- Upper left side rail of a wafer dryer's welded stand. It carries half of the spinning process module, and a cable duct on its inner face.
- Lengths count from its front end. It fills the 640 mm between two posts of 40 mm square 304 tube, flush with them outside, inside and on top.
- Two flat bars, 50 mm wide, cross its top at 25 and 460 mm. The module stands on them on rubber mounts.
- A 40 mm square cross rail meets the inner face at 180 mm.
- The plastic duct is 410 mm long and has a flat floor. Its two M5 screws sit at half height, at 225 and 595 mm, and reach 10 mm into the rail.
- Load: the module is estimated at 70 kg, so 70 × 9.81 / 2 = 343 N, at worst all at the rear bar. The rotor turns at up to 2,800 rpm.
- Damp surroundings; 40 a year.

Two jobs meet here: a beam under a vibrating module, and a seat for a cable duct. A 640 mm length of 40 × 40 mm tube in 304 sits flush with the posts and welds to them.

With 343 N at the rear bar and free ends, the moment is 343 × 460 × 180 / 640 = 44,400 N mm, or about 9 MPa. Strength is ample. I still take a 3 mm wall, because it is 1.4 times as stiff as 2 mm under a rotor that shakes it.

The tube is closed once welded, so no loose nut can be put behind the duct's screws, and a tapped 3 mm wall gives M5 fewer than four turns. Two 7 mm holes, at 225 and 595 mm, take rivet nuts instead. They are countersunk to 9 mm, which leaves the face flat for the duct's floor.

The nuts are set after welding. Until then the open holes vent the tube, so it needs no separate vent.

The model, in build123d:

```python
"""Duct rail. z runs to the rear from its front end, y points up, and the duct's face looks toward -x."""

from build123d import *

DEPTH = 740
SHEET = 10
CLEAT_PITCH = 185
TUBE = 40
TUBE_WALL = 3  # posts and top rails, which carry the process module
TUBE_R = 5
WELD_VENT = 3
RIVET_NUT = (7, 9, 10.5)  # M5, countersunk: hole, head, length as set
STAND_DUCT_Y = 460
REAR = DEPTH - SHEET
POST_YS = (SHEET + TUBE / 2, REAR - TUBE / 2)
SIDE_L = POST_YS[1] - POST_YS[0] - TUBE
PX = (1, 0, 0)
NX = (-1, 0, 0)
PY = (0, 1, 0)
NY = (0, -1, 0)
PZ = (0, 0, 1)
CUT = Mode.SUBTRACT


def at(x, y, z=0, way=PZ):
    """A place whose z points along way; on an upright face its y points up."""
    return Location(Plane((x, y, z), x_dir={PX: PY, NX: NY, PY: NX}.get(way, PX), z_dir=way))


def grid(dx, dy, nx=2, ny=2, centre=(0, 0)):
    return [(centre[0] + dx * (i - (nx - 1) / 2), centre[1] + dy * (j - (ny - 1) / 2)) for i in range(nx) for j in range(ny)]


DUCT_SCREWS = grid(2 * CLEAT_PITCH, 0, 2, 1)
DUCT_RAIL_HOLES = [at(-TUBE / 2, 0, STAND_DUCT_Y + y - POST_YS[0] - TUBE / 2, NX) for y, _ in DUCT_SCREWS]


def slab(w, h, z0, z1, r=0, centre=(0, 0), mode=Mode.ADD):
    """A rectangle with corner radius r, from z0 to z1."""
    with BuildSketch(Plane((*centre, z0))) as outline:
        RectangleRounded(w, h, r) if r else Rectangle(w, h)
    extrude(outline.sketch, z1 - z0, mode=mode)


def drill(places, d, depth):
    with Locations(*places):
        Cylinder(d / 2, depth, align=(Align.CENTER, Align.CENTER, Align.MAX), mode=CUT)


def rivet_nut_head(mode=Mode.ADD):
    hole, head, _ = RIVET_NUT
    Cone(hole / 2, head / 2, (head - hole) / 2, align=(Align.CENTER, Align.CENTER, Align.MAX), mode=mode)


def rivet_nut_seats(places, wall):
    drill(places, RIVET_NUT[0], wall)
    with Locations(*places):
        rivet_nut_head(CUT)


def square_tube(length, wall):
    slab(TUBE, TUBE, 0, length, TUBE_R)
    slab(TUBE - 2 * wall, TUBE - 2 * wall, 0, length, TUBE_R - wall, mode=CUT)


length = SIDE_L
nuts = DUCT_RAIL_HOLES
holes = ()
d = WELD_VENT
wall = TUBE_WALL

with BuildPart() as part:
    square_tube(length, wall)
    if nuts:
        rivet_nut_seats(nuts, wall)
    if holes:
        drill(holes, d, wall)

result = part.part
```
